The fork frame of this forklift hangs on its carriage from the top and slides sideways by 100 mm each way. Two hooks at the bottom keep it from swinging out or lifting off. Please design the hook; we need 300 a year.

The datum is the rear face of the fork frame's lower bar, y = 0, with z = 0 at 24 mm below the carriage bar's lower edge. The carriage bar is 25.4 thick, its rear face lies at y = −38.1, and it ends 400 mm from the truck's middle. The hook's centre is 290 from the middle when the forks are centred.

Two M10 screws come through the fork frame from the front, 30 apart at z = 12, and reach 15 mm past y = 0. The hook must come off so that the frame can be lifted away.

If the fork tips are set down hard, each hook is pulled forward with about 4 kN. Road dirt gets in.

The hook reaches under the carriage bar and up behind it. I saw it from S355 flat bar, 50.8 × 38.1, 56 mm long, and mill one step. That leaves a floor 22.5 mm thick and a lip 11.2 mm thick, each with 1.5 mm of play to the bar, so that dirt doesn't jam the slide.

The lip overlaps the bar by 14 mm. At full sideshift the hook runs 18 mm past the bar's end, and 38 of its 56 mm still hold. Even if 4 kN acts at the lip's top edge there, 4,000 × 15.6 / (38 × 11.2² / 6) gives about 79 MPa.

The M10 holes are threaded 18 deep, more than the screws reach, with 5.5 mm of steel above them. Undo two screws and the hook drops away. One milled step from bar is quick at this number and needs no weld.

The model, in build123d:

```python
"""Lower hook."""

from collections import namedtuple
from build123d import *

T16 = 15.88
T25 = 25.4
EDGE_BREAK = 0.3  # on the cut and sawn edges that a hand meets
Section = namedtuple("Section", "w h wall r")  # hollow sections and channels
PITCH = {3: 0.5, 4: 0.7, 5: 0.8, 6: 1, 8: 1.25, 10: 1.5, 12: 1.75, 14: 2, 16: 2, 24: 3}
FORK_FACE = 367
FORK_SECTION = (100, 40)
FORK_FRAME_Y = FORK_FACE - FORK_SECTION[1]
FRAME_BAR = (76.2, 19.05)
PLATE_BACK = FORK_FRAME_Y - T16
FRAME_BACK = PLATE_BACK - FRAME_BAR[1]
HANGER = Section(50.8, 38.1, 7.938, 0)
BAR_Y = FRAME_BACK - HANGER.w / 2 + T25 / 2
BAR_BACK = BAR_Y - T25
LOW_BAR = (400, 150, 215)
HOOK_X, HOOK_Z, HOOK_WIDTH, HOOK_SCREWS = 290, 126, 56, (-15, 15)
HOOK_BAR, HOOK_STEP = (50.8, 38.1), (FRAME_BACK - BAR_BACK + 1.5, LOW_BAR[1] - 1.5 - HOOK_Z)
ADD, CUT = Mode.ADD, Mode.SUBTRACT
FRONT = (0, 1, 0)
SIDES = (-1, 1)


def block(x0, x1, y0, y1, z0, z1, radius=0, mode=ADD):
    """A box between its faces, with all edges rounded."""
    box = Solid.make_box(x1 - x0, y1 - y0, z1 - z0, Plane((x0, y0, z0)))
    add(box.fillet(radius, box.edges()) if radius else box, mode=mode)


def facing(point, way):
    """A place whose z points the given way: out of a hole, or toward a screw's head."""
    return Plane(point, z_dir=way).location


def blind(d, depth, places):
    """Drilled holes that end in the drill's point."""
    with Locations(*places):
        add(Solid.revolve(Face(Wire.make_polygon([(0, 0, 0), (d / 2, 0, 0), (d / 2, 0, -depth), (0, 0, -depth - 0.3 * d)])), 360, Axis.Z), mode=CUT)


def tapped(size, depth, places, pitch=None):
    """Blind tapped holes, drilled two pitches deeper than the thread."""
    pitch = pitch or PITCH[size]
    blind(round(size - pitch + 0.01, 1), depth + 2 * pitch, places)
    with Locations(*places):
        Cylinder(size / 2, depth, align=(Align.CENTER, Align.CENTER, Align.MAX), mode=CUT)


def dress(piece, axis=Axis.Z, circles=False):
    """Breaks the edges round the first and the last flat face along an axis: both faces of a plate, both ends of a sawn length."""
    faces = piece.faces().filter_by(GeomType.PLANE).sort_by(axis)
    chamfer([edge for face in (faces[0], faces[-1]) for edge in face.edges() if circles or not edge.is_closed], EDGE_BREAK)


def hook_screws():
    return [(s * HOOK_X + u, (HOOK_Z + LOW_BAR[1]) / 2) for s in SIDES for u in HOOK_SCREWS]


with BuildPart() as part:
    block(-HOOK_WIDTH / 2, HOOK_WIDTH / 2, -HOOK_BAR[0], 0, 0, HOOK_BAR[1])
    block(-HOOK_WIDTH, HOOK_WIDTH, -HOOK_STEP[0], 0, HOOK_STEP[1], 50, mode=CUT)
    tapped(10, 18, [facing((u, 0, hook_screws()[0][1] - HOOK_Z), FRONT) for u in HOOK_SCREWS])
    dress(part, Axis.X)

result = part.part
```
